A hand-turned steel spindle of 7.95 mm, with a gear on its end, needs a bearing in a cast aluminium boss. Measured from the gear's middle, the gear ends at 7.6 mm, the boss's face lies at 33 mm and the handwheel's 17 mm hub begins at 34.7 mm; the boss is 18 mm across and bored 12 mm. The gear is put in first through that bore, so the bearing goes in after it, keeps it there, and must come out again for service; an M3 set screw in the boss at 21 mm holds it. Tooth forces reach 312 N at the gear, which overhangs. Each machine has two, which makes 600 a year.

The gear overhangs, so the bearing should be as long as the boss allows. The bush runs from 7.8 mm, just 0.2 mm behind the gear, to 34.5 mm, a length of 26.7 mm. Its inner edge then carries 312 x 34.5 / 26.7 = 403 N. Spread over the first 8 mm, that is about 6 MPa, easy for greased brass at hand speed.

Free-cutting brass C360 runs well on steel, turns quickly and spares the aluminium boss from wear.

The outside is 11.96 mm, a slip fit in the 12 mm bore, so the bush pulls out once the set screw is loose. A flange of 15 mm, 1.5 mm thick, stops it at the right depth and gives the wheel's hub a brass face to rub on, with 0.2 mm to spare. The 8 mm bore has a lead-in at the gear's end, which clears the corner where spindle and teeth meet.

CAD program (CadQuery, mm):

```python
"""Pinion bush."""

import cadquery as cq

LEAD_IN = 0.4  # chamfer at the mouth of a seat
PINION_ROOM = 7.8
SPINDLE_D = 8
PINION_BOSS_L = 33
PINION_BORE = 12
BUSH_FLANGE_D = 15
BUSH_FLANGE_T = 1.5


def bush_profile():
    r, top = PINION_BORE / 2 - 0.02, PINION_BOSS_L + BUSH_FLANGE_T
    return [(r - 0.4, PINION_ROOM), (r, PINION_ROOM + 0.4), (r, PINION_BOSS_L), (BUSH_FLANGE_D / 2, PINION_BOSS_L), (BUSH_FLANGE_D / 2, top)]


profile = bush_profile()
bush = (
    cq.Workplane("XZ")
    .polyline([(0, PINION_ROOM), *profile, (0, profile[-1][1])])
    .close()
    .revolve(360, (0, 0), (0, 1))
    .faces("<Z")
    .workplane(origin=(0, 0, PINION_ROOM))
    .cskHole(SPINDLE_D, SPINDLE_D + 2 * LEAD_IN, 90)
)

result = bush
```
